- Backs a felt wiper at the end of a moving casting, where the felt sweeps a V-shaped slideway clean.
- Datum: the V's centreline and the top of the way.
- The V is 90° and 28 mm deep, in grey cast iron GJL-300 that must not be scratched.
- The felt is 4 mm thick and 60 mm wide. It reaches 20 mm above the way, and its lower edge presses 0.2 mm into the V's flanks.
- The casting has two M4 threads, 20 mm each side of the centreline and 12 mm above the way.
- The plate must press the felt flat down into the V, yet leave its wiping edge free to flex.
- It slides with the casting, in way oil and fine dirt. There is no load beyond the screws' clamping.
- Four per machine: 480 a year.

Felt alone would curl away between its two screws and at the tip of the V. A stiff plate of nearly the same outline holds it flat.

The plate is 1.5 mm galvanised DX51D sheet, laser cut and tumbled. It needs no bends. The zinc protects its faces without painting, and tumbling takes off the burrs.

Its outline follows the felt: 60 mm wide, 20 mm above the way, with a 90° tongue that reaches 22 mm down into the V. Along the V's flanks and the top of the way, its edge stands back 2 mm. That keeps steel off the cast iron and leaves a narrow strip of felt free to bend and wipe. The tongue's tip is cut off 6 mm wide.

Two 4.5 mm holes, 40 mm apart, clear the M4 screws that clamp plate and felt together.

CAD program (build123d, mm):

```python
"""Vee wiper plate."""

import math
from build123d import *

ADD, CUT = Mode.ADD, Mode.SUBTRACT
TURNS = {"+Z": (0, 0, 0), "-Z": (180, 0, 0), "+X": (0, 90, 0), "-X": (0, -90, 0), "+Y": (-90, 0, 0), "-Y": (90, 0, 0)}
CLEAR = {3: 3.4, 4: 4.5, 5: 5.5, 6: 6.6, 8: 9, 10: 11, 12: 13.5, 16: 17.5, 20: 22}  # ISO 273, medium
SINK = {3: 6.5, 4: 8, 5: 10, 6: 11, 8: 15, 10: 18, 12: 20, 16: 26}  # DIN 974 counterbores


def at(x=0, y=0, z=0, way="+Z", spin=0):
    """A place whose own z axis points the given way."""
    return Location((x, y, z), TURNS[way]) * Rot(0, 0, spin)


def grid(xs, ys, zs, way="+Z", spin=0):
    return [at(x, y, z, way, spin) for x in xs for y in ys for z in zs]


def within(frames, places):
    return [frame * place for frame in frames for place in places]


def both(half, middle=0):
    return middle - half, middle + half


VEE_DEEP = 28
WAY_HALF = 38
VEE_HALF = VEE_DEEP + 2  # what covers a V
WIPER_T = 4
WIPER_PLATE_T = 1.5
WIPER_H = 20
WIPER_SCREWS = grid(both(20), [12], [WIPER_T + WIPER_PLATE_T])


def outline(points):
    """A face through corners (u, v) or (u, v, radius)."""
    if sum(a[0] * b[1] - b[0] * a[1] for a, b in zip(points, [*points[1:], points[0]])) < 0:
        points = points[::-1]
    with BuildSketch(mode=Mode.PRIVATE) as sketch:
        Polygon(*[p[:2] for p in points], align=None)
        for radius in sorted({p[2] for p in points if len(p) > 2 and p[2]}):
            corners = [p[:2] for p in points if p[2:] == (radius,)]
            fillet([v for v in sketch.vertices() if any(math.dist((v.X, v.Y), c) < 1e-4 for c in corners)], radius)
    return sketch.sketch


def mirrored(half):
    """A whole outline from its right half."""
    return [*half, *[(-p[0], *p[1:]) for p in reversed(half)]]


def prism(axis, points, start, end, mode=ADD):
    """An outline extruded along X (y, z), Y (x, z) or Z (x, y)."""
    low, high = sorted((start, end))
    plane = {"X": Plane.YZ.offset(low), "Y": Plane.XZ.offset(-high), "Z": Plane.XY.offset(low)}[axis]
    extrude(plane * outline(points), high - low, dir=plane.z_dir, mode=mode)


def rounds(places, d, z0, z1, mode=ADD):
    """A cylinder along the z axis of each place."""
    with Locations(*within(places, [at(z=(z0 + z1) / 2)])):
        Cylinder(d / 2, abs(z1 - z0), mode=mode)


def clear_holes(screws, size, grip, sink=0):
    """Clearance holes under screws' heads, counterbored to the depth sink."""
    rounds(screws, CLEAR[size], -grip, 0, CUT)
    if sink:
        rounds(screws, SINK[size], 0, sink, CUT)


t = WIPER_PLATE_T
gap = 2
vee = True

root, half = gap * math.sqrt(2) - VEE_DEEP, VEE_HALF if vee else WAY_HALF
with BuildPart() as leaf:
    prism("Z", mirrored([*[(3, root + 3), (gap - root, gap)] * vee, (half, gap), (half, WIPER_H, 3)]), 0, t)
    clear_holes(WIPER_SCREWS, 4, WIPER_T + WIPER_PLATE_T)

result = leaf.part
```
